- Full-height cover at the right rear of a test station, over two racks of measuring cards. 20 a year.
- Datum: y rearward from the edge of the cover in front, depth inward from the outer skin, z from the floor.
- The next cover to the rear begins at y 631. The deck sheet starts at depth 51, with its top at z 1,060. Seams are 2 mm.
- Top rail: upper face at z 1,058, with 5.5 mm holes at y 146 and 486, depth 41.
- Sill: underside at z 142, with M5 threads at y 116 and 516, depth 50.
- Corner posts have their outer faces at depth 30.
- Cables reach the racks through two openings, 120 mm across, at y 356 and z 348 and 730. The card handles come out to depth 54.
- No screws may be visible from the side. The cover carries only itself.

This cover carries only itself, so two hidden screws and two hanging points are enough.

The top flange, 49 mm wide, rests on the rail and carries the panel, about 11 kg. Two M5 studs pressed into it drop into the rail's holes and keep it there. The bottom flange is 65 mm wide, so that it passes under the sill's threads at 50 mm; its two screws go in from below, out of sight. This flange reaches 35 mm under the sill, so the panel cannot be lowered straight on: it is hung with its foot about 40 mm out, and then swung in.

With a 2 mm seam at each end the face is 627 mm long, and it is 920 mm high. Upright flanges 30 mm deep stiffen the long edges and rest on the posts. They also hold the skin well clear of the card handles.

The two 120 mm openings are cut with the outline, so they cost no extra set-up. The sheet is 2 mm DC01, laser-cut, folded with 2 mm inside radii and powder coated.

The part in CadQuery (millimetres):

```python
"""Rack panel.

Drawn in the station's coordinates, and moved at the end. The origin then lies in the outer skin, at the panel's
underside (the brief's z 140) and in the middle of the front seam (the brief's y 1). x points outward, against the depth.
"""

import cadquery as cq

T = 2  # sheet, and its inside bend radius
CLEARANCE = 5.5
STUD = 5
SEAM = 2
DECK_Z = 1060
SKIRT_Z = 140
RIGHT_X = 620
BAY_SEAM_Y, REAR_SEAM_Y = 735, 1364
WRAP = 50
PORT_HOLE_Y, PORT_HOLE_Z, PORT_HOLE_D = 1090, (348, 730), 120
TUBE = 40
PANEL_DEPTH = 30
POST_X = RIGHT_X - PANEL_DEPTH - TUBE / 2


def inset(span, by=2 * T):
    """A span drawn in at both ends, as a rule to what stays flat between two bends."""
    return span[0] + by, span[1] - by


def fold(plane, origin, length, span, start_x, end_x):
    """Bent sheet with a face at RIGHT_X and a flange at each end of the span, reaching to start_x and end_x."""
    low, high = span
    axis = {"XY": "Z", "XZ": "Y"}[plane]
    return (
        cq.Workplane(plane, origin=origin)
        .polyline([
            (start_x, low), (RIGHT_X, low), (RIGHT_X, high), (end_x, high),
            (end_x, high - T), (RIGHT_X - T, high - T), (RIGHT_X - T, low + T), (start_x, low + T),
        ])
        .close()
        .extrude(length)
        .edges(f"|{axis}").edges(">>X[-2]").fillet(T)
        .edges(f"|{axis}").edges(">X").fillet(2 * T)
    )


ys = inset((BAY_SEAM_Y, REAR_SEAM_Y), SEAM / 2)
zs = (SKIRT_Z, DECK_Z)
flat_ys, flat_zs = inset(ys), inset(zs)

# The face of a right-hand panel, with upright flanges that bear on the posts.
side_sheet = fold(
    "XY", (0, 0, flat_zs[0]), flat_zs[1] - flat_zs[0],
    ys, RIGHT_X - PANEL_DEPTH, RIGHT_X - PANEL_DEPTH,
)
wrap_sheet = fold(
    "XZ", (0, flat_ys[0], 0), -(flat_ys[1] - flat_ys[0]),
    zs, POST_X - 15, RIGHT_X - WRAP + 1,
)

bay_screws = (
    cq.Workplane("XY", origin=(0, 0, SKIRT_Z))
    .pushPoints([(POST_X, 850), (POST_X, 1250)])
    .circle(CLEARANCE / 2)
    .extrude(T)
)
port_holes = (
    cq.Workplane("YZ", origin=(RIGHT_X, 0, 0))
    .pushPoints([(PORT_HOLE_Y, z) for z in PORT_HOLE_Z])
    .circle(PORT_HOLE_D / 2)
    .extrude(-T)
)
# holes for the two studs that drop into the top rail
panel_pins = (
    cq.Workplane("XY", origin=(0, 0, DECK_Z))
    .pushPoints([(POST_X + 9, 880), (POST_X + 9, 1220)])
    .circle(STUD / 2)
    .extrude(-T)
)

result = (
    side_sheet.union(wrap_sheet)
    .cut(bay_screws)
    .cut(port_holes)
    .cut(panel_pins)
    .translate((-RIGHT_X, -BAY_SEAM_Y, -SKIRT_Z))
)
```
